If the control of a robot arm fails, its turret must still stop turning. This part hangs from the turret's underside, our datum, on a radius of 139 mm, and runs into a fixed hardened post. The post is 22 mm across, stands on a radius of 137 and has its top 41 below the datum. The floor round it is 57 below.

The cast iron turret offers 36 mm of depth to hold the part, with an 8 mm hole above that for a drift. Between stops the turret needs ±170° of free travel, with the post opposite the part at mid-travel. At full speed the stretched arm carries an estimated 1,230 J. That energy has to go into this part, not into the castings, and it must be replaceable afterwards. A failed control may also leave the motor pushing, with up to 2,450 Nm at the turret. Yearly need: 1,500.

A hard pin would pass the blow on to the castings, so this one is meant to bend. It is turned from normalised C45 bar and left soft.

At 170° the two centres are about 24 mm apart, and the post takes 11 of that, so the pin can be 26 across at most. At 24 it touches just past 170°.

It is 91 long: 36 in the turret and 55 below it. That overlaps the post by 14 and clears the floor by 2. The shank is ground 0.03 over its bore for a press fit, so nothing can work loose. Once the turret is lifted off the base, a bent pin is driven out through the hole above. Both ends have a 1 mm chamfer.

By estimate it takes about 1,350 J at 35 to 40 kN before it slips over the post. That is a thin margin over 1,230 J, and a crash test must confirm it.

It holds only with the motor's power off. At 2,450 Nm the motor adds about 630 J over the 36 mm or so of bending. That makes 1,860 J, about 500 more than the pin takes, and it slips over the post. Even at 26 across it would take only some 1,700 J. A pin that took it all in those 36 mm would load the castings with over 50 kN. So the designer of the control cabinet is asked for a safety circuit, separate from the control, that cuts the motor's power and closes its brake as soon as the turret nears 170° too fast to stop there. It does the same anywhere above full speed, which is 195° a second.

When the pin touches, the power must be off and the turret no faster than full speed. That leaves 1,230 J against the pin's 1,350. The circuit has to act early, because a runaway motor can bring the turret to 225° a second, or 1,640 J, before its power is off. With 0.1 s allowed for switching, the turret turns 23° in that time. A brake of 1,000 Nm at the turret then needs another 24° to take out the extra 410 J. So at full speed the circuit trips 50° ahead, at 120°, and the robot's programs must slow down before that. Without this circuit the robot must not run. The model below is of the pin alone.

The part in FreeCAD (millimetres):

```python
"""J1 stop pin. z = 0 is the turret's underside, and z points down, out of the turret."""

import FreeCAD as App
import Part
from FreeCAD import Vector

PRESS = 0.03
pin = 24
drop = 55
sunk = 36

piece = Part.makeCylinder((pin + PRESS) / 2, sunk + drop, Vector(0, 0, -sunk))
rims = [e for e in piece.Edges if isinstance(e.Curve, Part.Circle)]
result = piece.makeChamfer(1, rims)

Part.show(result)
```
